This door closes the left half of a cabinet opening 536 mm wide and 528.8 mm high, with 3 mm gaps all round and to its neighbour, and lies flush in front of foam strips whose squeezed faces are 17.8 mm behind the front. Measured from its hinge edge and lower edge, it needs M4 threads for two hinges at 19.5 mm, heights 61.9, 103.9, 418.9 and 460.9 mm, M5 threads for a pull handle at 230 mm, heights 216.5 and 359.5 mm, and a seat at 246 mm, height 293 mm, for a 12 mm lock body with flats 10.6 mm apart. Two 12 N pot magnets reach forward to the back of its front skin and must hold it shut; 60 are needed a year, for dusty corridors.

The magnets grip the front skin itself, so the door has to be steel. A sheet of 1.2 mm DC01 is enough if its edges are turned back. All four returns are 17.8 mm deep, which stiffens the skin and brings the upper and side edges just up to the foam. Returns no longer than their bends would leave a slit 3.4 mm wide at each corner, through which dust would get round the foam. Behind the bends, each return therefore runs 2.4 mm further at both ends, so that they meet edge to edge. The corners are TIG welded, which also fills the notch that the bends leave beside the skin, and ground before coating.

The opening less three gaps, halved, gives a width of (536 − 9) / 2 = 263.5 mm. The height is 528.8 − 6 = 522.8 mm.

A thread cut in 1.2 mm would strip, so hinges and handle get self-clinching nuts, in holes of 5.4 and 6.4 mm. The lock's hole is 12.2 mm with flats 10.8 mm apart, which keeps the body from turning with the key. The skin has no hole for a hasp: none is fitted, and an open 5 mm hole near the free edge would let dust in past the foam. Everything is cut in the flat blank before folding, and the door is powder coated.

CAD program (CadQuery, mm):

```python
"""Left door."""

import cadquery as cq

CLINCH_HOLE = {4: 5.4, 5: 6.4}
CAB_TOP = 929
SHEET = 1.2
OPENING_W, SILL_Z = 536, 399
STOP_DEPTH = 21.2
SEAL_T = 5
SEAL_SQUEEZE = 0.32
DOOR_GAP = 3
HINGE_PITCH = 42
HINGE_SPACING = 357
HANDLE_X = 35
HANDLE_Z = 690
HANDLE_PITCH = 143
LOCK_X, LOCK_Z, LOCK_D = -19, 695, 12
LOCK_FLATS = 10.6
BEND = 2 * SHEET
ROOF_UNDER = CAB_TOP - SHEET
DOOR_W, DOOR_H = (OPENING_W - 3 * DOOR_GAP) / 2, ROOF_UNDER - SILL_Z - 2 * DOOR_GAP
DOOR_X, DOOR_Z = (DOOR_W + DOOR_GAP) / 2, (ROOF_UNDER + SILL_Z) / 2
DOOR_T = STOP_DEPTH - SEAL_T * (1 - SEAL_SQUEEZE)
HINGE_X = (OPENING_W - DOOR_GAP) / 2
HINGE_Z = (DOOR_Z - HINGE_SPACING / 2, DOOR_Z + HINGE_SPACING / 2)
SIDES = (-1, 1)


def holes(d, depth, points):
    """Holes sunk into the door's face, at points (x, z)."""
    return cq.Workplane("XZ").pushPoints(points).circle(d / 2).extrude(-depth)


def double_d(d, flats, depth, x, z):
    """A hole with two flats, which keeps a lock's body from turning."""
    plane = cq.Workplane("XZ", origin=(x, 0, z))
    return plane.circle(d / 2).extrude(-depth).intersect(
        cq.Workplane("XZ", origin=(x, 0, z)).rect(flats, d + 1).extrude(-depth)
    )


def pan_body(inset):
    """The room within the door's outer faces, or within its inner ones at an inset of one sheet; its front edges are round from bending."""
    return (
        cq.Workplane("XZ", origin=(0, inset, 0))
        .rect(DOOR_W - 2 * inset, DOOR_H - 2 * inset)
        .extrude(-(DOOR_T - inset))
        .faces("<Y")
        .edges()
        .fillet(BEND - inset)
    )


def door_pan(side):
    """A door with its four returns and the holes for hinges and handle; origin in the middle of its face."""
    hinge_points = [(side * (HINGE_X - HINGE_PITCH / 2 - DOOR_X), z + k * HINGE_PITCH / 2 - DOOR_Z) for z in HINGE_Z for k in SIDES]
    handle_points = [(side * (HANDLE_X - DOOR_X), HANDLE_Z + k * HANDLE_PITCH / 2 - DOOR_Z) for k in SIDES]
    return (
        pan_body(0)
        .cut(pan_body(SHEET))  # the corners are closed, as welded and ground
        .cut(holes(CLINCH_HOLE[4], SHEET, hinge_points))
        .cut(holes(CLINCH_HOLE[5], SHEET, handle_points))
    )


result = door_pan(-1).cut(
    double_d(LOCK_D + 0.2, LOCK_FLATS + 0.2, SHEET, LOCK_X + DOOR_X, LOCK_Z - DOOR_Z)
)
```
